- Lets water and compound out of a vibrating bowl of abrasive media, holds back anything of 3 mm or more, and joins the drain elbow to the bowl's floor.
- Datum: the floor's top face, measured downward on the drain's axis.
- Polyethylene floor, 10 mm thick: recess 31 mm across and 4.6 mm deep, then a 17 mm hole.
- Two rubber gaskets, 26 mm outside and 17 mm inside, each squeezed from 2 to 1.6 mm: one in the recess, one under the floor.
- Nylon elbow: port face at 11.6 mm, G3/8 female thread 12.5 mm deep; the way on is 9.5 mm in bore.
- The fitter holds the elbow from below and reaches this part only from above, with hand tools.
- Elbow, hose and valve weigh 0.1 kg. At 28.75 Hz and 2.8 mm, a nearly empty bowl's orbit, they pull with 0.1 x 0.0028 x 180.6² = 9 N.
- Yearly need: 500.

One turned piece serves as both sieve and hollow screw. Its 30 mm head is 3 mm thick and, on the squeezed gasket, lies flush with the floor. Laid on top of the floor, head and gasket would stand 4.6 mm up and hold back a pool.

The G3/8 stem enters the elbow by 10.4 mm. That leaves 2.1 mm to the port's bottom, so the gaskets are squeezed before the stem can strike it. The 11.5 mm bore leaves about 1.7 mm of wall under the thread, which carries the gaskets' squeeze as well as the 9 N.

Seven 2.5 mm holes fit over that bore with 1.7 mm between them. Together they open 34 mm², about half the elbow's 71 mm². A screwdriver slot, 1.5 mm wide and deep, crosses the head and leaves half its thickness.

Acetal hardly swells in water and takes a clean thread. For 500 a year it is turned from rod, then drilled and slotted on the mill.

The part in OpenSCAD (millimetres):

```openscad
// Drain strainer. z = 0 is the underside of the bowl's floor and z points up; the floor's top face is at z = BOWL_WALL.

$fn = 96;

BOWL_WALL = 10;
DRAIN_THREAD_D = 16.66;
DRAIN_THREAD_L = 12;
DRAIN_BORE = 11.5;
STRAINER_D = 30;
STRAINER_T = 3;
STRAINER_HOLE_D = 2.5;
STRAINER_HOLE_R = 4.2;
STRAINER_HOLES = 6;
STRAINER_SLOT = 1.5;
STRAINER_SEAT_D = STRAINER_D + 1;
STUD_CHAMFER = 1;

eps = 0.01;

r = STRAINER_D / 2;
stem = DRAIN_THREAD_D / 2;
bore = DRAIN_BORE / 2;
under = BOWL_WALL - STRAINER_T;

module strainer_hole() {
    translate([0, 0, under - eps])
        cylinder(d = STRAINER_HOLE_D, h = STRAINER_T + 2 * eps);
}

difference() {
    // its stem is G3/8 male
    rotate_extrude()
        polygon([
            [0, under], [bore, under], [bore, -DRAIN_THREAD_L],
            [stem - STUD_CHAMFER, -DRAIN_THREAD_L],
            [stem, STUD_CHAMFER - DRAIN_THREAD_L], [stem, under],
            [r, under], [r, BOWL_WALL], [0, BOWL_WALL]
        ]);

    strainer_hole();
    for (i = [0 : STRAINER_HOLES - 1])
        rotate([0, 0, i * 360 / STRAINER_HOLES])
            translate([STRAINER_HOLE_R, 0, 0])
                strainer_hole();

    translate([-STRAINER_SEAT_D / 2, -STRAINER_SLOT / 2, BOWL_WALL - STRAINER_SLOT])
        cube([STRAINER_SEAT_D, STRAINER_SLOT, STRAINER_SLOT + eps]);
}
```
